- Stiffens an opening in the lower skin of a drone's left wing, and gives its flush cover a seat.
- Datum: x left from the centreline; y from the trailing edge, forward negative; z up from the wing's middle plane.
- Opening corners: (213, -281), (297, -255), (290, -206) and (202, -234), radius 3 mm.
- Skin: 0.8 mm polycarbonate. Its inside is at z = -9.2 and curves up towards the leading edge. The frame is glued to it.
- Cover: as thick as the skin at its rim, 0.4 mm smaller than the opening all round. From 3 mm inside the opening's edge, a flat pad for the modem thickens it up to z = -8.5. It carries an 18 g radio modem of 54 x 27 x 8 mm, which goes in and out with it. It must come off for service.
- Load on the cover: 4 N outwards, from suction and hard turns.
- Ribs at x = 190 and 307 limit the width.
- 200 a year.

A ring under the skin's edge does both jobs. Its underside has to follow the skin where that curves up towards the leading edge, so I print it in PA12; a flat strip would gap there.

The ring is 6.5 mm wide. Of that, 4 mm lies under the skin for glue and 2.5 mm shows in the opening as a ledge. The cover laps 2.1 mm onto the ledge and is held by double-sided tape, which is renewed after service. The lap's middle line is 266 mm round, which makes about 560 mm² of tape, and 4 N on it is only 0.007 MPa, so no screws are needed in so thin a cover.

The top is flat at z = -5.5, which makes the ring 3.6 mm high where the skin is level. That is four and a half times the skin's thickness, and stiffens the cut edge. Inside the ring the modem has ample room to pass, and the outside stays clear of both ribs.

The part in build123d (millimetres):

```python
"""Modem frame."""

import functools
import math
from bisect import bisect
from build123d import *

NOSE = -374
ROOT_CHORD, SWEEP = 362, 17
SKIN = 0.8
BOND = 0.1
BELLY = -10
FLOOR = BELLY + SKIN + BOND
EDGE, TOP_RAMP, BELLY_RAMP = 0.6, 0.09, 0.15  # trailing edge: half thickness and slopes
CROWN = 0.094  # upper surface over chord
LIP, LIP_RADIUS = 33, 6  # length and radius of the leading edge's underside
NOSE_BLEND = 280
TIP_ROWS = [(0, 0), (345, 0), (370, 1), (381, 4), (389.5, 10), (394, 20), (397, 38), (400, 66), (403, 94), (404, 103), (406, 118), (412, 140)]  # x, chord lost
TIP_THINNING = [(0, 1), (365, 1), (385, 0.97), (397, 0.85), (403, 0.82), (413, 0.9)]  # x, share of the crown
BELLY_ROWS = [(0, 10), (300, 10), (370, 7.5), (403, 4.5), (413, 4)]  # x, depth
PROFILE = [(0, 0), (0.025, 0.35), (0.05, 0.49), (0.1, 0.68), (0.2, 0.9), (0.3, 0.98), (0.4, 0.95), (0.5, 0.82), (0.6, 0.62), (0.7, 0.39), (0.78, 0.23),
           (0.82, 0.18)]  # share of chord, of crown
HUMP_SPAN = [(0, 10), (80, 10), (140, 8), (250, 0), (413, 0)]  # extra depth over battery and camera
HUMP_CHORD = [(0, 0), (0.03, 0), (0.15, 1), (0.3, 1), (0.75, 0), (1, 0)]
NOSE_ROWS = [(-396, 0), (-386, 20), (NOSE, 25), (-355, 26), (-345, 26)]  # y, radius
CHIN_ROWS = [(-330, 24), (-310, 20), (-285, 15), (-250, -4), (-215, -20), (0, -55)]
SPINE_ROWS = [(-330, 30), (-310, 35), (-285, 36), (-250, 26), (-215, -20), (0, -55)]
NOSE_FLARE = [(-400, 1), (-376, 1), (-364, 0.9), (-350, 0.66), (-320, 0.4), (-290, 0.29), (-200, 0.25), (0, 0.25)]  # y, height over width
STATIONS = [0, 6, 12, 17, 21, 24, 27, 30, 34, 39, 45, 52, 60, 70, 82, 96, 112, 130, 150, 172, 196, 222, 248, 273, 296, 316, 333, 347, 359, 369, 377,
            383, 388, 392, 395, 397.5, 399.5, 401, 402.2, 403.2, 404.3, 405.6, 407.5, 410, 413]
MODEM_BAY = [(213, -281), (297, -255), (290, -206), (202, -234)]


def curve(rows):
    """A smooth curve through the rows that never overshoots them."""
    xs, ys = zip(*rows)
    rates = [(d - c) / (b - a) for a, b, c, d in zip(xs, xs[1:], ys, ys[1:])]
    slopes = [rates[0], *(2 * p * q / (p + q) if p * q > 0 else 0 for p, q in zip(rates, rates[1:])), rates[-1]]

    def value(x):
        if not xs[0] < x < xs[-1]:
            k = 0 if x <= xs[0] else -1
            return ys[k] + slopes[k] * (x - xs[k])
        k = bisect(xs, x) - 1
        h = xs[k + 1] - xs[k]
        t = (x - xs[k]) / h
        return (1 + 2 * t) * (1 - t) ** 2 * ys[k] + t * (1 - t) ** 2 * h * slopes[k] + t * t * (3 - 2 * t) * ys[k + 1] + t * t * (t - 1) * h * slopes[k + 1]

    return value


def blend(a, b, reach):
    """The larger of two values, with a fillet where they cross."""
    return max(a, b) + max(reach - abs(a - b), 0) ** 3 / (6 * reach * reach)


tip_loss, tip_thinning, belly_depth, hump_span, hump_chord, nose_flare = map(curve, (TIP_ROWS, TIP_THINNING, BELLY_ROWS, HUMP_SPAN, HUMP_CHORD, NOSE_FLARE))
profile = curve([(math.sqrt(u), v) for u, v in PROFILE + [(u, (1 - u) * TOP_RAMP / CROWN) for u in (0.85, 0.9, 0.95, 1)]])
nose_square = {side: curve([(y, r * abs(r)) for y, r in NOSE_ROWS + rows]) for side, rows in ((1, SPINE_ROWS), (-1, CHIN_ROWS))}


def chord(x):
    return ROOT_CHORD - math.hypot(x, 8 * max(1 - abs(x) / 40, 0) ** 2) * math.tan(math.radians(SWEEP)) - tip_loss(abs(x))


def height_squared(x, y, side):
    """Aerofoil and nose blended into one surface; negative ahead of the leading edge."""
    c = chord(x)
    s = y + c
    if s <= 0:
        foil = 2 * LIP_RADIUS * s
    elif side > 0:
        thinning = 1 - (1 - tip_thinning(abs(x))) * min(max((-y - 40) / 60, 0), 1)
        foil = (thinning * CROWN * c * profile(math.sqrt(s / c)) + hump_span(abs(x)) * hump_chord(s / c) + EDGE * min(s / c / 0.8, 1)) ** 2
    else:
        foil = blend(-belly_depth(abs(x)), BELLY_RAMP * y - EDGE, 4) ** 2 * (1 - max(1 - s / LIP, 0) ** 4)
    return blend(foil, nose_square[side](y) - (x * nose_flare(y)) ** 2, NOSE_BLEND)


def height(x, y, side):
    """From the chord plane to the upper (1) or lower (-1) surface."""
    if y > -5:
        return EDGE - y * (TOP_RAMP if side > 0 else BELLY_RAMP)
    return math.sqrt(max(height_squared(x, y, side), 0))


@functools.cache
def leading_edge(x):
    ahead, behind = -400, -60
    while behind - ahead > 1e-9:
        y = (ahead + behind) / 2
        ahead, behind = (ahead, y) if height_squared(x, y, -1) > 0 else (y, behind)
    return behind


def surface_point(x, t, side, depth, end):
    """The point at t (0 to 1) from the leading edge to y = end, so deep under the surface."""
    def outside(x, t):
        y = leading_edge(x) + (end - leading_edge(x)) * t * t * (3 - t) / 2
        return Vector(x, y, side * height(x, y, side) if t > 0 else 0)

    if not depth:
        return outside(x, t)
    across = outside(x + 0.02, t) - outside(x - 0.02, t)
    along = outside(x, t + 0.002) - outside(x, t - 0.002) if t else Vector(0, 0, side)
    return outside(x, t) - across.cross(along).normalized() * depth * side


def foil_edge(x, side, depth, end, count=36):
    points = [surface_point(x, k / count, side, depth, end) for k in range(count + 1)]
    if abs(x) == STATIONS[-1]:
        points = [Vector(x, p.Y, p.Z) for p in points]
    return Edge.make_spline(points, parameters=[k / count for k in range(count + 1)])


def lines(*points):
    return [Edge.make_line(a, b) for a, b in zip(points, points[1:])]


SPAN = [-x for x in STATIONS[:0:-1]] + STATIONS


@functools.cache
def room():
    """All that is inside the wing, less a glue line."""
    sections = []
    for x in SPAN:
        top, bottom = (foil_edge(x, side, SKIN + 0.7 * BOND, -10) for side in (1, -1))
        sections.append(Wire([top, *lines(top @ 1, bottom @ 1), bottom]))
    return Solid.make_loft(sections)


CUT, KEEP = Mode.SUBTRACT, Mode.INTERSECT


def slab(sketch, zs, mode=Mode.ADD):
    extrude(Pos(0, 0, zs[0]) * sketch, amount=zs[1] - zs[0], dir=(0, 0, 1), mode=mode)


def outline(corners, radius=0, grow=0):
    """A polygon with rounded corners, grown or shrunk all round."""
    with BuildSketch() as sketch:
        Polygon(*corners, align=None)
        if grow:
            offset(amount=grow, kind=Kind.INTERSECTION)
        if radius:
            fillet(sketch.vertices(), max(radius + grow, 0.5))
    return sketch.sketch


with BuildPart() as frame:
    slab(outline(MODEM_BAY, 3, 4), (FLOOR, -5.5))
    slab(outline(MODEM_BAY, 3, -2.5), (FLOOR, -5.5), CUT)
    add(room(), mode=KEEP)

result = frame.part
```
